- A short length of belt rail under the side window of a block-built toy car.
- Datum: the axis of an upright friction pin that comes up from the door or wall below.
- Fore and aft, in one line square to that pin, it takes two more pins. Their collars are centred 12 mm from the datum, and the blocks they carry begin at about 12.1 mm.
- All pins: shank 4.7, ribs 4.98, end lip 5.5, collar 5.5 in diameter and 1.5 thick. They reach 7.8 from the collar's middle, and the lip must snap behind a square face 7.1 from it.
- Height: one module, 8 mm, with blocks below.
- One pin carries the window's foot, 16 mm from the datum; a finger may press there with 5 N in any direction.
- Dry use, often rebuilt; 240,000 a year.

Each arm has to hide a snap joint inside a closed bore. The pin's lip can't spring out there, so I cut a window through the arm, 1.1 mm long and 5.6 mm wide. Its outer face lies 4.9 mm from the datum, square, and catches the lip.

The arms are 7.6 mm in diameter and reach 11.9 mm. Their mouths are counterbored to 5.7 mm instead of the system's 6.2 mm: that still admits the 5.5 mm collar and keeps 0.95 mm of wall, where 6.2 mm would leave 0.7 mm. The hub has an ordinary counterbored 4.9 mm hole and is 7.8 mm high.

The window is the weakest section, with two side strips of about 3.5 mm³ together. A finger's 5 N at 12.2 mm from its inner end gives 17 MPa, within reach of ABS.

In the mould the halves form hub hole and windows, and one slide draws from each arm.

CAD program (FreeCAD, mm):

```python
"""Straight connector."""

import math
import FreeCAD as App
import Part
from FreeCAD import Vector

PITCH = 8.0
PLAY = 0.2  # between neighbouring blocks
DRAFT = 0.6
HOLE = 4.9
COUNTERBORE = 6.2
HOLE_LAND = 6.2  # length of a pin hole between its counterbores
BEAM_WIDTH = 7.4
BEAM_THICK = PITCH - PLAY
PIN_LIP = 5.5
CONNECTOR = 7.6  # round connectors
CONNECTOR_REACH = 1.5 * PITCH - PLAY / 2
LIP_WINDOW = (1.8, 5.6)  # lets a pin's lip spring out inside a long bore


def flare(depth, angle=DRAFT):
    """How far a drafted wall moves over that depth."""
    return depth * math.tan(math.radians(angle))


def rectangle(x0, x1, y0, y1, z):
    return Part.makePolygon([Vector(x0, y0, z), Vector(x1, y0, z), Vector(x1, y1, z), Vector(x0, y1, z), Vector(x0, y0, z)])


def pin_hole(below=PITCH / 2, above=PITCH / 2):
    """A pin hole along z, counterbored at both ends and drafted from its middle."""
    land, bore, seat = HOLE_LAND / 2, HOLE / 2, COUNTERBORE / 2
    cones = []
    for way, far in ((-1, below), (1, above)):
        axis = Vector(0, 0, way)
        cones.append(Part.makeCone(bore, bore + flare(land), land, Vector(0, 0, 0), axis))
        cones.append(Part.makeCone(seat, seat + flare(far - land), far - land, axis * land, axis))
    return cones[0].multiFuse(cones[1:])


def edge_hole(counterbore=COUNTERBORE):
    """A pin hole in an arm along x that one slide forms: counterbored at its outer end, open into a hollow at the inner one."""
    land, bore, seat = HOLE_LAND / 2, HOLE / 2, counterbore / 2
    axis = Vector(1, 0, 0)
    hole = Part.makeCylinder(bore, 2 * land + 0.3, Vector(PITCH - land - 0.3, 0, 0), axis)
    return hole.fuse(Part.makeCylinder(seat, PITCH / 2 - land, Vector(PITCH + land, 0, 0), axis))


def lip_window():
    """Lets a pin's lip spring out in an arm along x; the face that it catches on stays square."""
    far = PITCH - HOLE_LAND / 2
    sections = []
    for z in (-PITCH / 2, 0, PITCH / 2):
        grow = flare(abs(z))
        half = LIP_WINDOW[1] / 2 + grow
        sections.append(rectangle(far - LIP_WINDOW[0] / 2 - PLAY - grow, far + 1, -half, half, z))
    window = Part.makeLoft(sections, True, True)
    return window.common(Part.makeBox(far, 2 * PITCH, 2 * PITCH, Vector(0, -PITCH, -PITCH)))


def connector(*angles, thick=BEAM_THICK):
    """A hub with a pin hole along z, and two opposite round arms along x, each for a pin."""
    radius = BEAM_WIDTH / 2
    upper, lower = [Part.makeCone(radius, radius - flare(thick / 2), thick / 2, Vector(0, 0, 0), Vector(0, 0, way)) for way in (1, -1)]
    arms = Part.makeCylinder(CONNECTOR / 2, 2 * CONNECTOR_REACH, Vector(-CONNECTOR_REACH, 0, 0), Vector(1, 0, 0))
    part = arms.multiFuse([upper, lower]).removeSplitter()
    part = part.cut(pin_hole())
    for angle in angles:
        for hollow in (edge_hole(PIN_LIP + PLAY), lip_window()):
            part = part.cut(hollow.rotated(Vector(0, 0, 0), Vector(0, 0, 1), angle))
    return part


result = connector(0, 180)
Part.show(result)
```
